- Keeps dirt in the tray of a pool-cleaning robot while the water runs out through slots in the tray's floor. Grains down to 0.2 mm must stay in.
- Datum: centre of the slot field, on the floor's upper face.
- Slots: 13, each 20 mm long in x and 4.2 mm wide, at a pitch of 6 mm along y. The field is 20 x 76.2 mm.
- Two screw bosses, 6.6 mm across, rise from the floor at x = 16.5, y = ±30.
- Load: up to 0.2 m of water and wet sand, pressing down onto the slots.
- Chlorinated or lightly salted water.
- 80,000 a year.

The load only presses the screen onto bars 6 mm apart, so it needs no frame: a flat piece of woven nylon will do. A 180 µm weave holds the 0.2 mm grains. I draw it 0.5 mm thick.

It measures 25 x 84 mm. That leaves a border of 2.5 mm along the slots' ends and 3.9 mm beyond the first and last slot, where it can be bonded to the floor. It can't grow much in x: the bosses begin at x = 13.2, and the screen's edge at 12.5 clears them by 0.7 mm. The corners are rounded to 2 mm so that they don't lift.

A plain outline like this is cut from the roll with a steel-rule die, which costs little and leaves no loose threads inside the field.

The part in CadQuery (millimetres):

```python
"""Drain screen."""

import cadquery as cq

screen_l = 84
screen_w = 25
mesh_t = 0.5

result = (
    cq.Workplane("XY")
    .box(screen_w, screen_l, mesh_t, centered=(True, True, False))
    .edges("|Z")
    .fillet(2)
)
```
